- One of two parallel beams that carry a gripping head out from a lift carriage. 60 a year; dry hall.
- Datum: the carriage's front face, at the beam's lower edge. The beam starts there and runs level.
- Side plate along the outer side, ending at 678 mm: M8 screws in two rows, 20 and 60 mm up, at 111 to 661 mm in steps of 110.
- Three hanger plates below, at 583.5, 943.5 and 1303.5 mm: two M8 screws each, 20 mm either side of the beam's centre. Their place must be adjustable along the beam.
- Cross piece on the far end, at 1538.5 mm: four M8 screws on a 40 x 40 mm square, reaching 17 mm in.
- Load per beam: 466 N, centred at 943.5 mm, and about 4.5 times that at a buffer stop. The beam is lifted at every stroke, so its mass counts.

Every joint asks for M8 screws on a 40 mm grid, and the hangers must slide. A stock 80 x 80 aluminium profile has slots and cores on just that grid. It is sawn to 1538.5 mm and its four cores are tapped M8, 24 mm deep, at both ends. Only one end is used, but the beam can then be fitted either way round.

A steel tube with a 3 mm wall would be heavier and would need a drilled hole for each position.

Shared over three hangers, the load gives 155 N x (265 + 625) mm = 138 N·m at the side plate's end. Counting only the slots' outer lips, about 245 mm² above and below at 37.7 mm from the middle, I is at least 0.7 x 10⁶ mm⁴. The stress is 138,000 x 40 / 0.7 x 10⁶ = 8 MPa, and about 36 MPa at a buffer stop. Bending beyond the side plate lowers the outer hanger by about 0.3 mm at most under the load at rest, and by about 1.4 mm at a buffer stop; the bending of the plate and the beam along it adds to that.

CAD program (CadQuery, mm):

```python
"""Arm beam. It lies along z with its middle on the origin: the carriage's front face is at z = -769.25, and the beam's lower edge at y = -40."""

import cadquery as cq

GUIDE_H = 45
PAD_T = 11.5
TRACK_Y = 1125
MAST_D = 200
MAST_FACE = TRACK_Y - MAST_D / 2
CARRIAGE_T = 25
CARRIAGE_BACK = MAST_FACE - PAD_T - GUIDE_H
CARRIAGE_FRONT = CARRIAGE_BACK - CARRIAGE_T
ARM_CELL, ARM_TIP = 40, -635
ARM_L = CARRIAGE_FRONT - ARM_TIP - ARM_CELL

cell = ARM_CELL
across = 2
length = ARM_L
width = across * cell
mouth, lip, depth, half, web, core = 8.2, 4.5, 12.2, 10.5, 1.5, 6.8
floor, skin = cell / 2 - depth - web, cell / 2 - 2 * web


def slot_corners():
    """A T-slot that opens toward +y from a face on y = 0."""
    side = [(mouth / 2, 0), (mouth / 2, -lip), (half, -lip), (half, half + web - cell / 2), (floor, -depth)]
    return side[::-1] + [(-x, y) for x, y in side]


def hollow_corners():
    """The hollow between two neighbouring cells."""
    neck = depth + floor - half
    side = [(neck, -skin), (neck, -half), (depth, -floor), (depth, floor), (neck, half), (neck, skin)]
    return side + [(-x, -y) for x, y in side]


def profile_section():
    """Slotted profile of 2 x 2 cells, with a core hole in each cell and a hollow between them."""
    turns = [cq.Location((0, 0, 0), (0, 0, 1), angle) for angle in (0, 90, 180, 270)]
    slots = [turn * cq.Location((x, width / 2, 0)) for turn in turns for x in (-cell / 2, cell / 2)]
    hollows = [turn * cq.Location((0, cell / 2, 0)) for turn in turns]
    slot, hollow = slot_corners(), hollow_corners()
    return (
        cq.Sketch()
        .rect(width, width)
        .vertices()
        .fillet(cell / 15)
        .reset()
        .push(slots)
        .polygon(slot + slot[:1], mode="s")
        .reset()
        .push(hollows)
        .polygon(hollow + hollow[:1], mode="s")
        .reset()
        .rect(2 * depth, 2 * depth + cell / 2, mode="s")
        .rect(2 * depth + cell / 2, 2 * depth, mode="s")
        .rarray(cell, cell, 2, 2)
        .circle(core / 2, mode="s")
        .reset()
        .rarray(width - 10, width - 10, 2, 2)
        .circle(5 / 2, mode="s")
        .reset()
        .clean()
    )


beam = (
    cq.Workplane("XY", origin=(0, 0, -length / 2))
    .placeSketch(profile_section())
    .extrude(length)
)
for end in (">Z", "<Z"):
    beam = beam.faces(end).workplane(origin=(0, 0, 0)).rarray(cell, cell, 2, 2).hole(8, 24)

result = beam
```
